The wetted end of a stirrer reaches down into a glass vessel with 10 to 90 mL of acidic sample in which traces of metal are measured, so it must give nothing off. It screws onto a steel shaft whose M3 thread ends 7 mm beyond a shoulder; from that shoulder along the axis, the lid's 7.6 mm hole starts at once, the surface of the smallest sample lies at about 55 mm and the vessel's floor at 74, and a 5 mm glass capillary stands with its axis some 9 mm away near the bottom. The vessel tapers: 60 mm from the shoulder its wall comes within 5.8 mm of the stirrer's axis, and the vessel may stand 1.2 mm off centre. A 2 mm waste tube hangs there too, with its axis 5.8 mm from the stirrer's. The stirrer's end turns at up to 3,000 rpm, and 400 are needed a year.

Trace work rules out metal in the sample, and PTFE gives nothing off and rinses clean. One piece of ground rod leaves no joint below the lid.

At 60 mm long the tip dips about 5 mm into the smallest sample and stays 14 mm off the floor. The diameter of 7 mm leaves 0.3 all round in the lid's hole, which keeps most of the vapour below, and leaves at least 3 mm to the capillary. The tapering wall is nearer: 2.3 mm from the tip's lower edge, and 1.1 with the vessel off centre, so a longer tip would strike it well before the floor. The waste tube leaves 1.3 mm and hangs free, so it must be set clear of the rod when it is fitted.

A round rod hardly moves liquid, so two flats are milled over the last 8 mm. They leave a blade 3 mm thick and 7 wide, which sweeps no larger circle than the rod and so still passes the hole when the stirrer is pulled out.

The M3 thread is tapped 8.5 deep for the shaft's 7 mm, so the end face meets the shoulder before the thread bottoms.

The model, in OpenSCAD:

```openscad
// Stirrer tip. It seats on the shaft's shoulder, and two flats at its end drive the liquid.

$fn = 96;
eps = 0.01;

PITCH = 0.5;  // M3
SHAFT_D = 3;
TIP_D = 7;
TIP_L = 60;
TIP_FLAT = 8;
TIP_THREAD = 7;


module hole(d, depth) {
    translate([0, 0, -depth])
        cylinder(d = d, h = depth + eps);
}

// A blind thread, and the core hole under it.
module tapped(d, depth, pitch = PITCH) {
    hole(d, depth);
    hole(d - pitch, depth + 1.5 * pitch);
}


difference() {
    rotate_extrude()
        polygon([
            [0, 0],
            [TIP_D / 2 - 0.3, 0],
            [TIP_D / 2, -0.3],
            [TIP_D / 2, -TIP_L + 0.5],
            [TIP_D / 2 - 0.5, -TIP_L],
            [0, -TIP_L]
        ]);

    tapped(SHAFT_D, TIP_THREAD + 1.5);

    for (side = [1, -1])
        translate([side * TIP_D / 2, 0, -TIP_L + (TIP_FLAT - eps) / 2])
            cube([4, TIP_D, TIP_FLAT + eps], center = true);
}
```
